Job: the bearing tube of a rocking arm that carries two road wheels on a tracked vehicle. The arm swings 15 degrees each way on a fixed 14.3 mm rod.

All positions are along the rod, from the track's middle. The tube turns on two flanged plastic bushes: 16.67 outside, body 11.5 long, flange 1.2 thick and 22.2 across. The flanges run between a fixed face at 14 and another at 49.87, with 0.5 of play in all. The arm is a steel plate 3.42 thick whose inner face is at 44; it has a 21 mm hole for the tube and must never work loose on it. The wheels' middle is at 29.5, and their tyres come within 17.7 of the rod's axis.

A 10 g landing puts 490 N on the arm. Mud and water get in. 800 are needed a year.

Taking bush flanges and play from the 35.87 mm between the fixed faces leaves a tube 32.97 mm long, from 15.45 to 48.42. The bushes then sit at its ends, with their middles 21.5 mm apart and the wheels' middle between them. The inner one takes most, 300 N, or 1.8 MPa on its bore.

The tube is turned from S235, to weld to the plate. It is 22.2 mm outside, which leaves 6.6 mm to the tyres. At 44 it steps down to 20.8, so the plate's 21 mm hole slips over it and stops on the shoulder. The end stands 1 mm proud of the plate for a fillet weld.

Welding shrinks a thin tube, and here the wall is only 2.1 to 2.8 mm. The 16.67 mm bore is therefore reamed after welding. Chamfers of 0.5 mm lead the bushes in.

The model, in OpenSCAD:

```openscad
// Rocker hub.

$fn = 96;

ROCKER_T = 3.42;
LEAD_IN = 0.5;
OUTER_LEAD_IN = 0.3;
ROCKER_IN = 44;
HUB_D = 22.225;
HUB_STEP = 20.8;
BUSH_D = 16.669;
BUSH_T = 1.2;
BOSS_HALF = 14;
END_PLAY = 0.5;
HUB_OUT = ROCKER_IN + ROCKER_T + 1;
HUB_IN = BOSS_HALF + END_PLAY / 2 + BUSH_T;

// A half section from [diameter, z] points.
module turned(profile) {
    rotate_extrude()
        polygon([for (p = profile) [p[0] / 2, p[1]]]);
}

module rocker_hub() {
    turned([
        // outside
        [HUB_D - 2 * OUTER_LEAD_IN, HUB_IN],
        [HUB_D, HUB_IN + OUTER_LEAD_IN],
        [HUB_D, ROCKER_IN],
        [HUB_STEP, ROCKER_IN],
        [HUB_STEP, HUB_OUT - OUTER_LEAD_IN],
        [HUB_STEP - 2 * OUTER_LEAD_IN, HUB_OUT],
        // bore
        [BUSH_D + 2 * LEAD_IN, HUB_OUT],
        [BUSH_D, HUB_OUT - LEAD_IN],
        [BUSH_D, HUB_IN + LEAD_IN],
        [BUSH_D + 2 * LEAD_IN, HUB_IN]
    ]);
}

rocker_hub();
```
